The rear top of a circuit breaker's cradle carries a plastic arc-gas hood with an end cap at each side, standing on a 3 mm insulating sill. This part supports them from the cradle's side plate. Two are used per cradle, 6,000 a year.

Measured inward from the side plate's inner face, forward from its rear edge, and down from the sill's underside:

- Support the sill at level 0.
- Take 4.2 mm tapping screws from below: two for the cap, 10 mm in, and two for the hood, 32 mm in. Each pair is 92 and 170 mm forward.
- Join the side plate on the strip between its top edge, 3 mm above the sill's underside, and a window 12 mm below it.
- Carry half of the hood, caps and sill, together under 3 kg, and hold them down against gas pressure.
- Leave the breaker free: its arc chutes pass 43 mm in, and its casing 11 mm down.
- The same part should fit left and right.

The sill needs a flat seat with four screw holes, so the part is a plain plate of 5 mm S235, 41 × 124 mm, welded to the side plate by its edge. Steel welds straight to the cradle and needs no screws through the outside.

The width follows from the hood's screws and the breaker. The inner holes lie 32 mm in, and 9 mm of plate remains beyond their centres. The edge then stops about 2 mm short of the passing arc chutes. The plate's 5 mm depth leaves 6 mm above the casing.

The four holes are 4.5 mm, which clears a 4.2 mm screw. They are smaller than the plate is thick, which is hard on a punch, so outline and holes are laser-cut together. That also needs no die at 6,000 a year.

There is no bend, countersink or marked face, so the plate turned over serves the other side.

The part in FreeCAD (millimetres):

```python
"""Hood ledge.

x runs outward from the cradle's middle, with the side plate's inner face at 273; y runs forward from the side plate's rear edge.
z runs up from the middle of the ledge's thickness, with the sill's underside at 2.5.
"""

import FreeCAD as App
import Part
from FreeCAD import Vector

BAR_STOCK = 5
CLEAR = {3: 3.4, 4: 4.5, 5: 5.5, 6: 6.6, 8: 9, 10: 10.5}  # ISO 273
HALF_W = 278
SIDE_T = 5
INNER = HALF_W - SIDE_T
HOOD_SCREW_X = 241
CAP_SCREW_X = 263
HOOD_SCREW_Y = (92, 170)
LEDGE_X = 232
LEDGE_REAR = 56

ledge = Part.makeBox(
    INNER - LEDGE_X,
    HOOD_SCREW_Y[1] + 10 - LEDGE_REAR,
    BAR_STOCK,
    Vector(LEDGE_X, LEDGE_REAR, -BAR_STOCK / 2),
)
corners = [e for e in ledge.Edges if abs(e.CenterOfMass.z) < 0.01]
ledge = ledge.makeFillet(2, corners)

holes = [
    Part.makeCylinder(CLEAR[4] / 2, BAR_STOCK + 2, Vector(x, y, -BAR_STOCK / 2 - 1))
    for x in (HOOD_SCREW_X, CAP_SCREW_X)
    for y in HOOD_SCREW_Y
]
ledge = ledge.cut(holes)

result = ledge
Part.show(result)
```
